A crop sprayer's 22 litre plastic tank drops into an open frame from above and is lifted out many times a day. This part sits on a side rail, and a second one, turned over, under the same rail; together they locate the tank and stop it rocking, and the upper one carries its shoulder 8 mm above the rail. From the tank's vertical axis, the rail spans x 139 to 164 mm, with M4 threads at x 151.5, y ±50; the tank's waist is 270 mm wide and 190 mm deep, its corners bevelled 28 mm across by 38 mm along, and the shoulder above overhangs to x 174. In a hard landing the shoulder presses on each upper one with about 240 N. Dust and chemicals get everywhere; 4,000 a year are needed.

Acetal slides on the tank without scoring it and takes up little water. The part is flat, so it is laser-cut from 8 mm sheet, which sets the shoulder at its height and needs no mould.

The outline is a shallow yoke 136 mm long. Its straight edge stands at x 136, 1 mm off the tank's side. At both ends a horn follows the bevelled corner inward to about x 129 with 0.4 mm of play. The bevels therefore locate the tank both across and along, while the looser side lets it drop in without jamming. Corners are rounded by 1 mm.

With 240 N over more than 3,000 mm², pressure is below 0.1 MPa, so wear comes from grit and not from load. The M4 holes are countersunk to 9.4 mm: the tank's shoulder lies right over them, and a raised head would dig in.

The model, in build123d:

```python
"""Tank guide."""

from collections import namedtuple
from functools import cache
from math import atan2, cos, degrees, radians, sin, tan
from build123d import *

def sind(angle):
    return sin(radians(angle))


def cosd(angle):
    return cos(radians(angle))


def tand(angle):
    return tan(radians(angle))


SIDES = (-1, 1)
CLEAR = {3: 3.4, 4: 4.5, 5: 5.5, 6: 6.2}
RAIL_X = 164
RAIL_W = 25
RAIL_H = 50
RAIL_MID = RAIL_X - RAIL_W / 2
TANK_DEPTH = 190
TANK_WAIST = 270
TANK_SEAT = 58
WAIST_CORNER = (28, 38)
Bore = namedtuple("Bore", "at along d depth tap tap_depth sink ream", defaults=(0, 0, 0, 0))
DOWN = (0, 0, -1)


def drill(bores):
    """Cuts drilled, reamed, tapped and countersunk holes in the part being built."""
    for b in bores:
        r = b.d / 2
        wide, deep = (b.tap / 2, b.tap_depth) if b.tap else (b.ream / 2, b.depth - 0.5)
        steps = [(wide, 0), (wide, deep), (r, deep)] if wide else [(r, 0)]
        if b.sink:
            steps = [(b.sink / 2 + 1, -1), (steps[0][0], b.sink / 2 - steps[0][0]), *steps[1:]]
        frame = Plane(b.at, z_dir=b.along)
        outline = [(0, steps[0][1]), *steps, (r, b.depth), (0, b.depth + 0.6 * r)]
        revolve(shape_on(Plane(b.at, frame.x_dir, -frame.y_dir), outline), Axis(b.at, b.along), mode=Mode.SUBTRACT)


def shape_on(plane, corners, radius=0):
    """A closed outline on a plane, its corners rounded if a radius is given."""
    if sum(a[0] * b[1] - a[1] * b[0] for a, b in zip(corners, corners[1:] + corners[:1])) < 0:
        corners = corners[::-1]
    with BuildSketch(plane) as outline:
        Polygon(*corners, align=None)
        if radius:
            fillet(outline.vertices(), radius)
    return outline.sketch


TANK_GUIDE_T, TANK_GUIDE_Y, TANK_GUIDE_HALF, TANK_PLAY = TANK_SEAT - RAIL_H, 50, 68, 0.4
TANK_GUIDE_HOLES = [Bore((RAIL_MID, s * TANK_GUIDE_Y, TANK_GUIDE_T), DOWN, CLEAR[4], TANK_GUIDE_T + 1, sink=9.4) for s in SIDES]


def tank_guide_outline():
    """A yoke whose horns take the tank's bevelled corners; one above and one below each rail keep the tank from rocking."""
    across, along = WAIST_CORNER
    side, slant = TANK_WAIST / 2 + 1, degrees(atan2(across, along))
    knee = TANK_DEPTH / 2 - along + (TANK_PLAY - cosd(slant)) / sind(slant)
    half = [(side, knee), (side - (TANK_GUIDE_HALF - 2 - knee) * tand(slant), TANK_GUIDE_HALF - 2), (side - 6, TANK_GUIDE_HALF), (RAIL_X - 2, TANK_GUIDE_HALF)]
    return shape_on(Plane.XY, half + [(x, -y) for x, y in half[::-1]], 1)


@cache
def make_tank_guide():
    with BuildPart() as guide:
        extrude(tank_guide_outline(), TANK_GUIDE_T)
        drill(TANK_GUIDE_HOLES)
    return guide.part


result = make_tank_guide()
```
